- Three gear pairs overhang the rear of a drive plate in a robotic hand. This part carries their free ends.
- Datum: wrist face y=0, forward positive; places are (x,z) in mm.
- Six flanged ball bearings, 8 mm outside, flange 9.2 × 0.6, body 1.4 long behind the flange. They come already fixed on the gears, flange underside at y=11. Pinions at x=-24, -4, 16, z=12; wheels at the same x, z=28.5.
- Drive plate's rear face at y=18.5, with 2 mm dowels standing out 3.2 mm at (-32,19), (24,19).
- Wrist plate's four posts, 5.6 mm thick, end at y=9.5. M3 screws pass through them at (-14,7), (6,7), (-14,38), (6,38).
- Gears turn from y=11.8 forward, radius 8 at the pinions and 9.5 at the wheels.
- Magnet switches look at each wheel from behind, 6.4 mm to either side of its axis; keep their view open.
- 46 N radially on each bearing at a stall.
- 30 a year.

The bearings arrive on the gears, so the bridge must slide over all six at once. They need plain bores to H7, square to one face and true to two dowels. I mill the piece from 7075-T6 in one part with its legs.

The web is 1.5 mm thick, from y = 9.5 to 11, just over the 1.4 mm of ring behind each flange. Round each 8 mm bore stands a boss of 9.8 mm, which also backs the 9.2 mm flange.

Bars 3 mm wide join the bosses to one another and to the legs. They run up, down and slantwise, never level beside a wheel, so the switches see their magnets.

Six legs reach the drive plate. Four are 5.6 mm thick, under the wrist plate's posts, and the M3 screws clamp straight through them. Two of 4 mm take the dowels. The thickest legs clear the pinions' teeth by 0.4 mm, so they can't grow.

The model, in build123d:

```python
"""Bearing bridge. Two dowels line it up with the gear plate, and the wrist screws clamp its posts between that and the wrist plate."""

from collections import namedtuple
from build123d import *

X = Vector(1, 0, 0)
Y = Vector(0, 1, 0)
WRIST_POSTS = [(-14, 7), (6, 7), (-14, 38), (6, 38)]
WRIST_POST_D = 5.6
GEAR_PLATE_Y = 18.5
COLUMNS = {"middle": -24, "index": -4, "thumb": 16}
MODULE = 0.5
WHEEL_TEETH = 36
PINION_TEETH = 30
MOTOR_Z = 12
LOCK_Z = MOTOR_Z + MODULE * (WHEEL_TEETH + PINION_TEETH) / 2
BRIDGE_Y, BRIDGE_BOSS_R, BRIDGE_BAR_W, BRIDGE_CORNER_R, BRIDGE_DOWELS, BRIDGE_LEG_D = (9.5, 11), 4.9, 3, 1.6, [(-32, 19), (24, 19)], 4
BRIDGE_SEATS = [(x, z) for z in (LOCK_Z, MOTOR_Z) for x in COLUMNS.values()]
Bearing = namedtuple("Bearing", "bore outside width flange rim inner")
MF85 = Bearing(5, 8, 2, 9.2, 0.6, 6)
PITCH = {1.6: 0.35, 2: 0.4, 2.5: 0.45, 3: 0.5, 4: 0.7, 5.5: 0.5}
SLIP = 0.02
LEAD_IN = 0.3
BASE = (Align.CENTER, Align.CENTER, Align.MIN)


def seat(at, out):
    return Plane(origin=at, z_dir=out).location


def forward(x, y, z):
    return Plane((x, y, z), -X, Y).location


Bore = namedtuple("Bore", "at way d depth kind through lead", defaults=("drill", False, 0))


def cut(holes):
    """Cuts these holes in the part that is being built. A blind tapped or reamed hole has its pilot below it."""
    for size in dict.fromkeys(hole[2:] for hole in holes):
        d, depth, kind, through, lead = size
        with Locations(*(seat(hole.at, hole.way) for hole in holes if hole[2:] == size)):
            Cylinder(d / 2, depth, align=BASE, mode=Mode.SUBTRACT)
            if kind == "tap" and not through:
                Cylinder((d - PITCH[d]) / 2, depth + 2 * PITCH[d], align=BASE, mode=Mode.SUBTRACT)
            if kind == "ream" and not through:
                Cylinder(d / 2 - 0.1, depth + 0.6, align=BASE, mode=Mode.SUBTRACT)
            if lead:
                Cone(d / 2 + lead, d / 2, lead, align=BASE, mode=Mode.SUBTRACT)


BRIDGE_HOLES = [*(Bore((x, GEAR_PLATE_Y, z), -Y, 3.4, GEAR_PLATE_Y - BRIDGE_Y[0], through=True) for x, z in WRIST_POSTS),
                *(Bore((x, GEAR_PLATE_Y, z), -Y, 2 + SLIP, 3.8, "ream", lead=LEAD_IN) for x, z in BRIDGE_DOWELS)]
BRIDGE_BORES = [Bore((x, BRIDGE_Y[1], z), -Y, MF85.outside, BRIDGE_Y[1] - BRIDGE_Y[0], "ream", True, 0.2) for x, z in BRIDGE_SEATS]  # H7 for the outer rings

wheels, pinions = BRIDGE_SEATS[:3], BRIDGE_SEATS[3:]
bars = [*((post, boss) for posts, row in ((WRIST_POSTS[:2], pinions), (WRIST_POSTS[2:], wheels)) for k, post in enumerate(posts) for boss in row[k:k + 2]),
        *zip(wheels[::2], pinions[::2]), *zip(BRIDGE_DOWELS, pinions[::2])]
legs = ((WRIST_POSTS, WRIST_POST_D / 2), (BRIDGE_DOWELS, BRIDGE_LEG_D / 2))
with BuildPart() as part:
    with BuildSketch(Plane.XZ.offset(-BRIDGE_Y[0])):
        for a, b in bars:
            SlotCenterPoint((Vector(a) + Vector(b)) / 2, b, BRIDGE_BAR_W)
        for places, r in (*legs, (BRIDGE_SEATS, BRIDGE_BOSS_R)):
            with Locations(*places):
                Circle(r)
        offset(amount=BRIDGE_CORNER_R)
        offset(amount=-BRIDGE_CORNER_R)
    extrude(amount=BRIDGE_Y[1] - BRIDGE_Y[0], dir=Y)
    for places, r in legs:
        with Locations(*(forward(x, BRIDGE_Y[1], z) for x, z in places)):
            Cylinder(r, GEAR_PLATE_Y - BRIDGE_Y[1], align=BASE)
    cut([*BRIDGE_HOLES, *BRIDGE_BORES])

result = part.part
```
